Inside an extending table, an oiled wooden leaf weighing 8 kg lies on two wooden strips and is dragged along them each time it is taken out, about once a week for ten years. We need a lining for the strips that keeps the leaf from being scratched and from rattling.

Each strip's top face is 610 x 40 mm, with its two long edges rounded to 1.5 mm. The leaf's underside lies 2 mm above that face. The leaf moves along the strip's length, so nothing may peel or ruck up at the ends.

There are two strips in a table, which makes 600 linings a year. The joiners fit them by hand from above, after the strips are in place.

Wool felt is soft on an oiled surface, lets it slide and deadens rattle. At 2 mm thick it fills the space under the leaf.

Self-adhesive sheet suits the fitting: the joiner peels off the backing and presses the felt down from above.

The piece is 610 mm long, the full length of the strip, so the leaf's tail never touches bare wood. It is 37 mm wide, which is the flat between the two rounded edges, so the adhesive holds right out to the felt's sides.

The corners are rounded to 5 mm, because a square corner is the first place a dragged leaf would lift. The outline is flat and plain, and is die-cut from the sheet.

The part in FreeCAD (millimetres):

```python
"""Rest felt."""

import FreeCAD as App
import Part
from FreeCAD import Vector

LENGTH = 1400
LEAF_W = 600
LAID_X = (LENGTH - LEAF_W) / 2  # middle of the leaf in use
FELT_T = 2
FELT_R = 5
APRON_R = 1.5
BEARER_X = (-150, LAID_X)
BEARER_W = 60
REST_W = 40
REST_L = BEARER_X[1] - BEARER_X[0] + BEARER_W
width = REST_L
length = REST_W - 2 * APRON_R
thickness = FELT_T

felt = Part.makeBox(width, length, thickness, Vector(-width / 2, -length / 2, 0))
corners = [e for e in felt.Edges if e.BoundBox.ZLength > thickness / 2]
result = felt.makeFillet(FELT_R, corners)

Part.show(result)
```
